This plate fixes the swinging strap of a padlock hasp to a wooden door. The strap folds over it and hides it when locked. Distances run from the hinge pin's axis, towards the frame, and from the door's face.

- Pin: 6.5 mm diameter, upright, 47 mm between its two heads.
- Strap knuckle: 10.6 mm across and 22.5 mm long, turning on the middle of the pin.
- Shut strap: 47 mm wide, covering everything from 8.6 mm onwards; its underside is 6.9 mm off the door.
- The door may end 46 mm from the pin.
- Screws: 5 mm countersunk, 90 degree heads 10 mm across, all covered by the strap.
- Load: 500 N on the pin, parallel to the door and towards the frame.
- Used outdoors; 200,000 a year.

The plate has to hold a pin at both ends and lie flat under the strap. I make it from 1.9 mm S355 strip in a progressive die, then zinc plate it. Two knuckles, each 11.95 mm long, are curled from the sheet in one stroke so that their bores line up. The 23.1 mm gap gives the strap's knuckle 0.6 mm of end play, and its 6 mm depth clears that knuckle's 5.3 mm radius.

The load pushes the pin back towards the leaf, so the curl must reach round to that side. That takes 270 degrees, and I curl 300. Bending is 500 N × 4.35 mm / 14.4 mm³ = 151 MPa. The bore is 6.8 mm, for a free fit on the pin.

The leaf is 41 mm long, with two screws near the hinge and one near the free edge. A 10 mm countersink would cut through this sheet from any hole under 6.2 mm, so the holes are 7.2 mm and keep a 0.5 mm land.

CAD program (FreeCAD, mm):

```python
"""Hinge plate."""

import math

import FreeCAD as App
import Part
from FreeCAD import Vector

T = 1.9
CORNER_R = 1
HOLE_D, SINK_ANGLE = 7.2, 90
SINK_D = 10
PIN_D = 6.5
WIDTH = 47
NOTCH, NOTCH_R = 4.5, 3.4  # hollow corners at the free end
BORE = PIN_D + 0.3
KNUCKLE_R = BORE / 2 + T
CURL = 300  # degrees
TONGUE = 22.5  # width of the strap's knuckle
LEAF_L = 41
GAP = TONGUE + 0.6  # between its knuckles
GAP_DEPTH = 6
LEAF_HOLES = [(15.5, -14.5), (-15.5, -14.5), (0, -31.5)]


def mirrored(side):
    return side + [(-x, y) for x, y in reversed(side)]


def fillet_corners(body, side, radius):
    """Round the upright edges at these corners and their mirror images."""
    edges = [
        min(body.Edges, key=lambda e: e.CenterOfMass.distanceToPoint(Vector(x, y, T / 2)))
        for x, y in mirrored(side)
    ]
    return body.makeFillet(radius, edges)


def curl_point(radius, degrees):
    """A point on the knuckle, by its angle from the leaf."""
    a = math.radians(degrees)
    return Vector(0, radius * math.sin(a), KNUCKLE_R - radius * math.cos(a))


x, y = WIDTH / 2 - NOTCH, NOTCH - LEAF_L
free_end = [(x, -LEAF_L), (x, y), (WIDTH / 2, y)]
gap_side = [(GAP / 2, 0), (GAP / 2, -GAP_DEPTH)]

outline = [Vector(px, py, 0) for px, py in mirrored(free_end + [(WIDTH / 2, 0)] + gap_side)]
plate = Part.Face(Part.makePolygon(outline + outline[:1])).extrude(Vector(0, 0, T))
plate = fillet_corners(plate, [free_end[0], free_end[2], gap_side[1]], CORNER_R)
plate = fillet_corners(plate, [free_end[1]], NOTCH_R)

outer = [curl_point(KNUCKLE_R, a) for a in (0, CURL / 2, CURL)]
inner = [curl_point(BORE / 2, a) for a in (CURL, CURL / 2, 0)]
curl = Part.Wire([
    Part.Arc(*outer).toShape(),
    Part.LineSegment(outer[-1], inner[0]).toShape(),
    Part.Arc(*inner).toShape(),
    Part.LineSegment(inner[-1], outer[0]).toShape(),
])
knuckle = Part.Face(curl).extrude(Vector((WIDTH - GAP) / 2, 0, 0))
knuckles = [knuckle.translated(Vector(offset, 0, 0)) for offset in (GAP / 2, -WIDTH / 2)]
plate = plate.multiFuse(knuckles).removeSplitter()

sink_depth = SINK_D / 2 / math.tan(math.radians(SINK_ANGLE / 2))
down = Vector(0, 0, -1)
result = plate
for x, y in LEAF_HOLES:
    top = Vector(x, y, T)
    result = result.cut(Part.makeCylinder(HOLE_D / 2, 2 * T, top, down))
    result = result.cut(Part.makeCone(SINK_D / 2, 0, sink_depth, top, down))

Part.show(result)
```
